- Keeps a robot's twisting cable bundle off the spinning hollow shaft of its elbow drive.
- Datum: elbow axis; z = 0 on four standoff faces of the outer arm, at (±20, ±25.5), M4 threads, facing down.
- Spinning at up to 3,180 rpm: a pulley from z 1 upward and its shaft to z 55, both with a Ø21 bore. The pulley's underside has a Ø33 recess up to z 5.5; six screw heads in it reach down to z 3.85 and in to Ø20.8.
- Above it, from z 55.3 to 62: the reducer's output, bore also Ø21, turning at about 62 rpm. Open space beyond.
- Around the standoffs: a round room of Ø76.
- Below: a 2 mm guard plate, held by the same screws. Its opening is 32 mm wide, round about the axis on the +x side, and runs out to x = -38.5 on the other, the way the bundle leaves.
- Inside: a 15.2 mm bundle, gripped by a slit rubber bush of 18.3 mm free diameter, 12 long. Below the bush the bundle bends sharply sideways.
- Grease and polyurethane-jacketed leads touch it. 300 a year.

The cables need a smooth, still wall where a shaft spins 0.5 mm away. Acetal slides well on jackets and turns cleanly, so the sleeve is turned from bar.

The tube is 20 mm outside and 18 inside, which squeezes the 18.3 mm bush. With a wall of 1 mm and a length of 66 mm it needs support at its free end. The last 7 mm therefore swell to 20.8 mm, and 4.5 mm of that runs in the reducer's output with 0.1 mm clearance a side. There the rubbing speed comes from 62 rpm, not 3,180.

As drawn, that end is too thick to go in surely. The sleeve is pushed up from below, between six screw heads that reach in to the same 20.8 mm, so it has no clearance there and may jam or be scored. The end must be turned to 20.5 mm: that gives 0.15 mm a side past the heads and 0.25 in the reducer's output, and if the end leans over by that 0.25, the tube still stays 0.25 off the spinning shaft.

The flange, 75.8 mm wide and 1.5 thick, nearly fills the round room and shuts the pulley and its screws off from the cables. Its mouth is rounded to R4.5 for the bend. That radius alone would cut through the root of the tube, so a 3 mm cone outside restores 1 to 2 mm.

The part in CadQuery (millimetres):

```python
"""Elbow sleeve; here z = 0 is the flange's lower face, 1.5 below the standoff faces that are the brief's datum."""

import cadquery as cq

FIT = 0.03  # clearance of a pilot, off the shaft
CLEAR = {3: 3.4, 4: 4.5, 5: 5.5, 8: 9}

SLEEVE_EDGE = 0.3
R20_BORE = 21
BELT_ROOM_R = 38

# Elbow sleeve
od = 20
bore = 18
length = 66
flange = 2 * BELT_ROOM_R - 0.2
t = 1.5
mouth = 4.5
gusset = 3
journal_d, journal_l = R20_BORE - 0.2, 7
screw = 4
lip = (od - bore) / 4  # the radius inside the tube's free end


def half_section(*corners):
    """The section of a round piece, from corners (diameter, z)."""
    return cq.Workplane("XZ").polyline([(d / 2, z) for d, z in corners]).close()


c = SLEEVE_EDGE
tube = od - FIT

sleeve = half_section(
    (bore, 0),
    (flange - 2 * c, 0),
    (flange, c),
    (flange, t),
    (tube + 2 * gusset, t),
    (tube, t + gusset),
    (tube, length - journal_l - 1),
    (journal_d, length - journal_l),
    (journal_d, length - c),
    (journal_d - 2 * c, length),
    (bore, length),
).revolve(360, (0, 0, 0), (0, 1, 0))

for end, radius in (("<Z", mouth), (">Z", lip)):
    sleeve = sleeve.faces(end).edges(cq.selectors.RadiusNthSelector(0)).fillet(radius)

holes = cq.Workplane("XY").rarray(40, 51, 2, 2).circle(CLEAR[screw] / 2).extrude(t)

result = sleeve.cut(holes)
```
